Two jaws of a gripper must close by the same amount, and this link makes them do it. It joins a crank on one jaw to a crank on the other.

In side view, take the frame's centre as origin, x level and z up. With the jaws open, the pins are at (-497.0, -119.3) and (464.6, 111.3) mm. As they close, both pins move together, by up to 39 mm in +x and 11 mm up. The cylinders' stops let the jaws open a little further, which takes the pins 3 mm in -x. Two frame beams, 60 mm square, cross the link's plane, centred at (-150, 0) and (150, 0), and must never be touched.

The pins are 16 mm thick with 20.2 mm between their shoulders. Bronze bushes, 16 x 22 x 20 mm, run on them. If one air cylinder fails, the link passes 2.5 kN, pushing or pulling. It counts against the payload. 400 a year.

The pins are 988.8 mm apart, and a straight bar between them would run into both beams. So the link is jogged in its own plane: 30 mm down to pass under the first beam, and 30 mm up to pass over the second. About 6 mm stays free through the whole stroke.

Laser cutting gives this shape at no extra cost, from 12 mm aluminium 6061-T6 plate. The bar is 38 mm wide, and 36 mm in the sloping middle between the bends, where the load bends it less. The jog makes 2.5 kN bend it with 75 N m: 75,000 / 2,890 = 26 MPa, plus 5 MPa of direct load. The thickness is set by buckling sideways: with free ends it would take 3.8 kN, 1.5 times the load.

Both eyes are reamed to 22 mm in one jig, since their distance decides how well the jaws are centred. The bushes are pressed in and stand out 4 mm on each side, so they, not the link, run against the pins' shoulders.

The model, in build123d:

```python
"""Tie link, drawn flat: the origin is midway between the eyes, on one face; x runs toward the upper pin's eye and y points up.
On the gripper, x rises by 13.5 degrees. TIE_ENDS counts z from the tool flange, 133 mm above the frame's centre."""

import math
from typing import NamedTuple
from build123d import *

def polar(r, angle):
    return r * math.cos(math.radians(angle)), r * math.sin(math.radians(angle))


def circle(pcd, count, first=0, at=(0, 0)):
    return [(at[0] + x, at[1] + y) for x, y in (polar(pcd / 2, first + 360 * k / count) for k in range(count))]


class Holes(NamedTuple):
    """Like holes in the face at that level of a plane; side 1 if the face looks along the plane's normal."""
    spots: list
    level: float
    side: int
    d: float
    depth: float
    kind: str = "through"  # or blind, tapped, tapped through, port, reamed, reamed home (down to the drill's point)
    sink: tuple = ()  # counterbore: diameter, depth
    plane: Plane = Plane.XY
    pitch: float = 0  # of a fine thread

    def places(self, lift=0):
        return [self.plane.location * Pos(x, y, self.level + self.side * lift) * Rot(0 if self.side > 0 else 180, 0, 0) for x, y in self.spots]


PITCH = {3: 0.5, 4: 0.7, 5: 0.8, 6: 1, 8: 1.25, 10: 1.5, 12: 1.75, 16: 2, 20: 2.5}
TAP_DRILL = {3: 2.5, 4: 3.3, 5: 4.2, 6: 5, 8: 6.8, 10: 8.5, 12: 10.2, 16: 14, 20: 17.5}
UNION_H = 93
HEAD_PLATE_T = 10
FRAME_TOP = -UNION_H - HEAD_PLATE_T
BEAM = 60
FRAME_L = 922
END_PLATE = (76, 144, 12)
BLOCK_H = 36.5
JAW_X, JAW_Z = -(FRAME_L / 2 + END_PLATE[2] + BLOCK_H), FRAME_TOP - BEAM / 2
LEVER_AT = (165, -44)
RAM_L = 320
RAM_ANGLE = -58
LEVER_T = 15
HANGER_T = 12
RAM_PIN = 16
RAM_TOP = (JAW_X + LEVER_AT[0], JAW_Z + LEVER_AT[1])
RAM_FOOT = circle(2 * RAM_L, 1, RAM_ANGLE, RAM_TOP)[0]
EYE_BUSH = (RAM_PIN, 22, 20)  # DIN 1850
TIE_CRANK = 120
TIE_ANGLES = (-84, 68)
TIE_W, TIE_T, TIE_JOG, TIE_BEND = 38, 12, (100, 30), 80
TIE_ENDS = [(side * (JAW_X + x), JAW_Z + z) for side, (x, z) in zip((1, -1), (polar(TIE_CRANK, a) for a in TIE_ANGLES))]
TIE_L = math.dist(*TIE_ENDS)


def lathe(points):
    """A body of revolution about z from (radius, z) corners."""
    return Solid.revolve(Face(Wire.make_polygon([(r, 0, z) for r, z in points])), 360, Axis.Z)


def belt(*wheels):
    """The outline drawn anticlockwise round circles (x, y, radius); a negative radius is hollow."""
    runs = []
    for (x0, y0, r0), (x1, y1, r1) in zip(wheels, wheels[1:] + wheels[:1]):
        a = math.atan2(y1 - y0, x1 - x0) - math.acos((r0 - r1) / math.hypot(x1 - x0, y1 - y0))
        runs.append((Vector(x0 + r0 * math.cos(a), y0 + r0 * math.sin(a)), Vector(x1 + r1 * math.cos(a), y1 + r1 * math.sin(a))))
    edges = []
    for (a, b), (c, _) in zip(runs, runs[1:] + runs[:1]):
        edges += [Edge.make_line(a, b), Edge.make_tangent_arc(b, b - a, c)]
    return Face(Wire(edges))


def drill_depth(holes):
    """Size and full depth of the drill that goes first."""
    pitch = holes.pitch or PITCH.get(holes.d, 0)
    if holes.kind in ("tapped", "tapped through", "port"):
        return holes.d - pitch if holes.pitch else TAP_DRILL[holes.d], holes.depth + (2 * pitch if holes.kind == "tapped" else 0)
    if "reamed" in holes.kind:
        return round(holes.d) - (0.2 if holes.d < 13 else 0.5), holes.depth + (2 if holes.kind == "reamed" else 0)
    return holes.d, holes.depth


def thread_depth(holes):
    return min(holes.depth, 10) if holes.kind == "port" else holes.depth


def drill(*patterns):
    tools = []
    for holes in patterns:
        d, depth = drill_depth(holes)
        mouth = [(0, 1), (holes.sink[0] / 2, 1), (holes.sink[0] / 2, -holes.sink[1]), (holes.d / 2, -holes.sink[1])] if holes.sink else [(0, 1), (holes.d / 2, 1)]
        if "through" in holes.kind:
            end = [(holes.d / 2, -depth - 1), (0, -depth - 1)]
        else:
            step = [(holes.d / 2, -thread_depth(holes)), (d / 2, -thread_depth(holes))] if d < holes.d else []
            end = [*step, (d / 2, -depth - (holes.kind == "port")), (0, -depth - 0.3 * d)]
        tool = lathe(dict.fromkeys(mouth + end))
        tools += [place * tool for place in holes.places()]
    add(tools, mode=Mode.SUBTRACT)


def flat_piece(face, thickness, *holes):
    with BuildPart() as flat:
        with BuildSketch():
            add(face)
        extrude(amount=thickness)
        drill(*holes)
    return flat.part


LEVER_EYE, HANGER_EYE, TIE_EYES = (Holes(spots, t, 1, d, t + 1, "reamed") for spots, d, t in (
    ([LEVER_AT], RAM_PIN, LEVER_T), ([RAM_FOOT], EYE_BUSH[1], HANGER_T), ([(-TIE_L / 2, 0), (TIE_L / 2, 0)], EYE_BUSH[1], TIE_T)))

(x, y), half, r = TIE_JOG, TIE_W / 2, TIE_BEND
underside = [(-TIE_L / 2, 0, half), (-x, r - y - half, r), (x, y - half - r, -r)]

result = flat_piece(belt(*[(k * a, k * b, radius) for k in (1, -1) for a, b, radius in underside]), TIE_T, TIE_EYES)
```
